The touch screen of a fogging robot needs a black frame that also holds the display in the body's front. The display is 158 × 100 mm and 4 mm thick, with a visible area of 148 × 91 mm, and has a 1.5 mm foam gasket on its glass. From the screen's middle, the white shell offers a flat seat with a 3 mm wall, a 161 × 103 mm window, and pockets 10 mm wide and 13 mm high at (±84.5, ±36) mm; a 2 mm plate behind the shell has 3.4 mm holes at the same four points and should pull display, frame and shell together. The screen leans back 13°, and window and pockets are cut level through the wall, so they lie 0.8 mm higher at the seat and 1.5 mm higher at the inner face. A level ledge, 3 mm thick, lies on the shell's top; its upright front edge stands just behind the seat's plane, from 61.5 to 64.5 mm above the middle. Fingers press on it and staff wipe it with disinfectant; 600 a year, unpainted.

One set of four screws has to clamp three things, so the frame carries its own threads. Bosses 7.6 mm across pass through the shell's pockets and end 0.3 mm short of its inner face, which lies 3 mm behind the seat. The plate bears on that face and on the display's back. Bosses just as long as the shell's wall is thick could stop it: moulded 0.1 mm long, with a wall 0.1 mm thin, they would hold the plate 0.2 mm short of the shell, and the frame would sit loose. At 2.7 mm they still clear the plate by 0.1 mm in that case, so it always bears on the shell. Each boss has a hole for an M3 heat-set insert that stops 1.5 mm short of the front, so no fastener shows.

The frame is moulded in black ABS, flat and 3.5 mm thick, since it can't be painted. Behind the 148 × 91 mm opening a rebate of 158.6 × 100.6 mm centres the display and leaves a 1.5 mm lip in front. The display's lower back edge needs more room in the shell, though: at the inner face the edge of a 103 mm window has risen to 50 mm below the middle, just where the display ends. The shell's designer is asked to let the window reach 1 mm lower. That leaves 0.7 mm under the display even when it sits 0.3 mm low in its rebate, and the frame still covers the window's edge by over 6 mm. With the display's back level with the shell's inner face, the foam between lip and glass is squeezed from 1.5 to 1 mm, which keeps wiping liquid out at the glass. The foam doesn't reach the joint between frame and shell, which is only 1.5 mm wide beside the pockets. So a thin bead of neutral-cure silicone sealant goes on the seat, round the outside of window and pockets, and the screws are tightened while it is wet. The display still comes out from behind, with the frame left in place.

The outline is 182 mm wide over most of its 130 mm height, with an arched chin and a top that flares 11 mm to each side. Its top stands in front of the ledge's edge, 0.45 mm clear of it, and ends 1.5 mm below the ledge's upper side. A 1 mm chamfer takes the sharp edge off the outline. Fingers and cloths rub over the opening's rim too, where a square edge would catch them; a 0.5 mm chamfer breaks it, and leaves 1 mm of the lip's thickness upright.

CAD program (FreeCAD, mm):

```python
"""Bezel. The black frame of the screen; its face is z = 0."""

import math

import FreeCAD as App
import Part
from FreeCAD import Vector

WALL = 3  # moulded shells


def both_sides(*points):
    return [(side * x, y) for x, y in points for side in (1, -1)]


def four_corners(x, y):
    return both_sides((x, -y), (x, y))


VIEW_W, VIEW_H = 148, 91
BEZEL_W, BEZEL_T = 182, 3.5
BEZEL_TOP, BEZEL_SIDE, BEZEL_CHIN, BEZEL_FLARE = 63, -56, -67, 11  # along the screen, from its middle
DISPLAY_W = 158
DISPLAY_H = 100
BEZEL_BOSSES = four_corners(84.5, 36)
REBATE_Z = -1.5
BEZEL_BACK = -BEZEL_T - WALL
BOSS_GAP = 0.3  # the bosses end short of the shell's inner face, so the plate bears on the shell


def rounded(z, width, height, radius):
    """A block with rounded corners, from z down by the bezel's thickness."""
    block = Part.makeBox(width, height, BEZEL_T, Vector(-width / 2, -height / 2, z - BEZEL_T))
    return block.makeFillet(radius, [e for e in block.Edges if e.BoundBox.ZLength > BEZEL_T / 2])


def screen_outline(top, radius=9):
    """The bezel's shape: straight sides and an arched chin."""
    half = BEZEL_W / 2
    rise = BEZEL_SIDE - BEZEL_CHIN
    chin_radius = (half**2 + rise**2) / (2 * rise)
    chin_centre = Vector(0, BEZEL_CHIN + chin_radius, 0)

    # the rounded corner touches the side and the chin
    x = half - radius
    centre = Vector(x, chin_centre.y - math.sqrt((chin_radius - radius) ** 2 - x**2), 0)
    to_side = Vector(1, 0, 0)
    to_chin = (centre - chin_centre).normalize()
    start = centre + to_side * radius
    middle = centre + (to_side + to_chin).normalize() * radius
    end = centre + to_chin * radius

    def opposite(p):
        return Vector(-p.x, p.y, p.z)

    top_right = Vector(half, top, 0)
    top_left = opposite(top_right)
    edges = [
        Part.LineSegment(top_left, top_right).toShape(),
        Part.LineSegment(top_right, start).toShape(),
        Part.Arc(start, middle, end).toShape(),
        Part.Arc(end, Vector(0, BEZEL_CHIN, 0), opposite(end)).toShape(),
        Part.Arc(opposite(end), opposite(middle), opposite(start)).toShape(),
        Part.LineSegment(opposite(start), top_left).toShape(),
    ]
    return Part.Face(Part.Wire(edges))


half = BEZEL_W / 2
bezel = screen_outline(BEZEL_TOP).extrude(Vector(0, 0, -BEZEL_T))
flare = Part.makeBox(
    BEZEL_W + 2 * BEZEL_FLARE, 20, BEZEL_T, Vector(-half - BEZEL_FLARE, BEZEL_TOP - 20, -BEZEL_T)
)
bezel = bezel.fuse(flare).removeSplitter()
hollow = Part.makeCylinder(20.01, BEZEL_T + 2, Vector(half + 20, BEZEL_TOP - 21, -BEZEL_T - 1))
bezel = bezel.cut(hollow)
bezel = bezel.cut(hollow.rotated(Vector(0, BEZEL_TOP - 21, 0), Vector(0, 0, 1), 180))
bezel = bezel.makeChamfer(1, [e for e in bezel.Edges if e.CenterOfMass.z > -0.01])

bezel = bezel.cut(rounded(REBATE_Z, DISPLAY_W + 0.6, DISPLAY_H + 0.6, 1))
bezel = bezel.cut(rounded(0, VIEW_W, VIEW_H, 1.5))
rim = [
    e
    for e in bezel.Edges
    if e.CenterOfMass.z > -0.01
    and abs(e.CenterOfMass.x) < VIEW_W / 2 + 0.1
    and abs(e.CenterOfMass.y) < VIEW_H / 2 + 0.1
]
bezel = bezel.makeChamfer(0.5, rim)  # the opening's rim

places = [Vector(x, y, BEZEL_BACK + BOSS_GAP) for x, y in BEZEL_BOSSES]
bezel = bezel.multiFuse([Part.makeCylinder(3.8, WALL - BOSS_GAP, p) for p in places])
for p in places:
    bezel = bezel.cut(Part.makeCone(2, 1.95, 5 - BOSS_GAP, p))  # for M3 heat-set inserts, sunk flush

result = bezel.removeSplitter()
Part.show(result)
```
